This door closes the AAA cell bay in the back of a 65 g toy robot that children drop from 850 mm; 300,000 are needed a year. Coordinates in mm: x across, y backward, z up from the floor. The shell's recess spans x ±7.6 and z 16.1 to 76.7, with 3.1 corner radii and a ledge 1.45 under the skin. The skin lies at y 25.0 at z 20, 18.3 at z 49, 23.1 at z 62 and 17.9 at z 76. The cell's back reaches y 15.75. Below the recess there is free room behind the shell's wall, 9 wide, from y 19.9 and down to z 14.2. At x 0, z 72.6 a boss face stands at y 16.4 in a 6.2 well. Its screw has a 1.7 thread, a 1.2 waist and a 3.2 head. Opening must need a tool, and the screw must stay with the door.

The door has to follow the body's curved back, hold the cell and keep its screw. It is injection-moulded ABS with a 1.4 wall that sits on the ledge and continues the skin. The outline is 15.0 x 60.2, which leaves about 0.1 at each side and more at the top, so the door can tilt out.

Two tabs, each 3.6 wide, reach 1.4 below the lower edge behind the shell's wall. One screw at the top is then enough.

The screw sits in a 5.4 cup that reaches down to the boss. Its floor is 1.1 thick with a 1.4 hole. The 1.7 thread cuts its way through once, and afterwards the 1.2 waist floats there and the thread can't fall back out.

Two ribs at z 30 and 56 end at y 15.85. That is 0.1 off the largest cell, so it can't leave its contacts sideways in a drop.

CAD program (CadQuery, mm):

```python
"""Battery door."""

import math
import cadquery as cq

WALL = 1.4  # shells and door
THIN = 1.1  # hidden mouldings
RIB = 1.0
DRAFT = 0.75  # degrees
CROWN = 0.6  # each half's curves are centred this far past the seam, which gives its draft
SMALL = dict(d=1.7, length=5, head=3.2, high=1.41, boss=3.6, pilot=1.35, clear=1.9)  # tapping screw 1.7 x 5
CAPTIVE = dict(SMALL, length=8, waist=(1.2, 4.6), clear=1.4)
HEAD_R, HEAD_RISE, HEAD_Z = 23.7, 21.9, 62.3
TORSO = [(7.0, 22.3, 23.0, 3.0), (11.5, 22.7, 24.2, 3.0), (16.0, 23.0, 24.8, 3.0),
         (20.5, 23.2, 25.0, 2.9), (25.0, 23.3, 24.8, 2.7), (29.5, 23.0, 24.3, 2.5),
         (34.0, 22.3, 23.4, 2.4), (38.0, 21.2, 22.4, 2.3), (42.0, 20.2, 21.2, 2.2),
         (45.5, 18.5, 19.9, 2.1), (49.0, 15.5, 18.3, 2.0), (52.0, 12.0, 16.5, 2.0)]
CELL_D = 10.3
CELL_Y = 10.5
BAY_FLOOR = 5.25
DOOR_HALF = 7.5
DOOR_Z = (16.2, 76.4)
DOOR_ROUND = 3.0
DOOR_SCREW_Z, DOOR_BOSS_Y, DOOR_CUP_D = 72.6, 16.4, 5.4
DOOR_TAB_X, DOOR_TAB, DOOR_TAB_Y, DOOR_TAB_ROOT, DOOR_RIBS = 2.4, (3.6, 1.4), (21.9, 23.25), 1.2, (30.0, 56.0)
FAR = 40.0  # clear of the skin


def lean(length, angle=DRAFT):
    return abs(length) * math.tan(math.radians(angle))


def polar(r, angle):
    return r * math.cos(math.radians(angle)), r * math.sin(math.radians(angle))


def upright(y, z):
    """Workplane centred at y and z, with x across and z up; it faces forward."""
    return cq.Workplane("XZ", origin=(0, y, z))


def post(z, y0, y1, d):
    """A round boss or hole, d across at its start, that grows by the draft angle."""
    length = y1 - y0
    return cq.Workplane(obj=cq.Solid.makeCone(
        d / 2, d / 2 + lean(length), length, cq.Vector(0, y0, z), cq.Vector(0, 1, 0)))


def oval(a, b, full, angles):
    """Points on an oval with half axes a and b; full is 2 for an ellipse and more for a squarer one."""
    rays = [polar(1, t) for t in angles]
    return [(a * c / r, b * s / r) for c, s in rays for r in [(abs(c) ** full + abs(s) ** full) ** (1 / full)]]


# everything behind the seam
back = cq.Workplane("XY").box(2 * FAR, FAR, 3 * FAR, centered=(True, False, False))


def head(inset):
    r, rise = HEAD_R - inset, HEAD_RISE - inset
    dome = (
        cq.Workplane("YZ", origin=(0, -CROWN, HEAD_Z))
        .moveTo(0, rise)
        .ellipseArc(r, rise, 90, 270)
        .close()
        .revolve(360, (0, 0), (0, 1))
    )
    return dome.intersect(back)


def torso(inset):
    sections = []
    for k, (z, w, d, full) in enumerate(TORSO):
        below, above = TORSO[max(k - 1, 0)], TORSO[min(k + 1, len(TORSO) - 1)]
        w, d = [size - inset * math.hypot(1, (above[i] - below[i]) / (above[0] - below[0])) for i, size in ((1, w), (2, d))]
        points = [cq.Vector(x * (1 - lean(y) / w), y - CROWN, z) for x, y in oval(w, d + CROWN, full, range(0, 181, 15))]
        step = (points[1] - points[0]).Length
        curve = cq.Edge.makeSpline(
            points,
            tangents=[cq.Vector(-lean(1), s, 0) * step for s in (1, -1)],
            parameters=[float(i) for i in range(len(points))],
            scale=False,
        )
        sections.append(cq.Wire.assembleEdges([curve, cq.Edge.makeLine(points[-1], points[0])]))
    return cq.Workplane(obj=cq.Solid.makeLoft(sections)).intersect(back)


def skin(inset):
    """The back half of head and torso."""
    return torso(inset).union(head(inset))


# screw cup and ribs that hold the cell
fittings = post(DOOR_SCREW_Z, DOOR_BOSS_Y, FAR, DOOR_CUP_D)
grow = 2 * lean(FAR / 3)
for z in DOOR_RIBS:
    rib = (
        upright(CELL_Y + CELL_D / 2 + 0.2, z)
        .rect(6, RIB)
        .workplane(offset=-FAR / 3)
        .rect(6 + grow, RIB + grow)
        .loft(ruled=True)
    )
    fittings = fittings.union(rib)
fittings = fittings.intersect(skin(WALL / 2))

door = (
    upright(BAY_FLOOR + 3, sum(DOOR_Z) / 2)
    .rect(2 * DOOR_HALF, DOOR_Z[1] - DOOR_Z[0])
    .extrude(-FAR / 2)
    .edges("|Y")
    .fillet(DOOR_ROUND)
    .intersect(skin(0))
    .cut(skin(WALL))
    .union(fittings)
)

# tabs, and their roots in the wall
tab_depth = DOOR_TAB_Y[1] - DOOR_TAB_Y[0]
for z, depth, height in (
    (DOOR_Z[0] - DOOR_TAB[1], tab_depth, DOOR_TAB[1] + DOOR_TAB_ROOT),
    (DOOR_Z[0], tab_depth + WALL / 2, DOOR_TAB_ROOT),
):
    tabs = (
        cq.Workplane("XY", origin=(0, DOOR_TAB_Y[0], z))
        .pushPoints([(-DOOR_TAB_X, 0), (DOOR_TAB_X, 0)])
        .box(DOOR_TAB[0], depth, height, centered=(True, False, False))
    )
    door = door.union(tabs)

# screw hole
door = door.cut(post(DOOR_SCREW_Z, DOOR_BOSS_Y + THIN, FAR, SMALL["head"] + 0.4))
door = door.cut(upright(DOOR_BOSS_Y, DOOR_SCREW_Z).circle(CAPTIVE["clear"] / 2).extrude(DOOR_BOSS_Y - FAR))

result = door
```
